One of two equal halves that together close a round window in a robot's link arm, where a 22 mm cable bundle comes out on the elbow's axis and twists as the elbow turns. The window is 120 mm wide in a flat ring of 146 mm outside diameter, with six M5 threads evenly spaced on a 133 mm circle; a slit rubber grommet for a 46 mm hole in a 3 mm panel guards the bundle at the centre. The halves must go on and come off with the cables in place, they carry no load but the cables' tug, and the arm needs 2,000 halves a year for dusty, wet shops.

The grommet asks for a 3 mm panel, and that is stiff enough for a cable's tug over a 120 mm window. I cut it by laser from aluminium sheet and paint it.

The outline is half of a 146 mm disc, flush with the ring, with half of the 46 mm grommet hole at its middle. The split takes 0.15 mm off each half, so two painted edges don't hold each other off.

I turn the split so that it runs midway between screws. Each half then has three 5.5 mm holes of its own, at 60° steps, and is held at both ends and in the middle. Turned by 180°, the same piece makes the other half, so there is one part to stock. The seam isn't watertight; it keeps out chips and hands.

The model, in CadQuery:

```python
"""Elbow cover. One of two halves, which close round the harness."""

import cadquery as cq

CLEAR = {5: 5.5}
WINDOW_D = 146
BOLT_CIRCLE = 133
BOLTS = 6
COVER_THICK = 3
GROMMET_HOLE = 46
SPLIT_GAP = 0.15

cover = (
    cq.Workplane("XY")
    .circle(WINDOW_D / 2)
    .circle(GROMMET_HOLE / 2)
    .extrude(COVER_THICK)
    .faces(">Z")
    .workplane(origin=(0, 0, 0))
    .polarArray(BOLT_CIRCLE / 2, 180 / BOLTS, 360, BOLTS)
    .hole(CLEAR[5])
)

other_half = (
    cq.Workplane("XY", origin=(0, -SPLIT_GAP, -1))
    .box(2 * WINDOW_D, WINDOW_D, COVER_THICK + 2, centered=(True, False, False))
)

result = cover.cut(other_half)
```
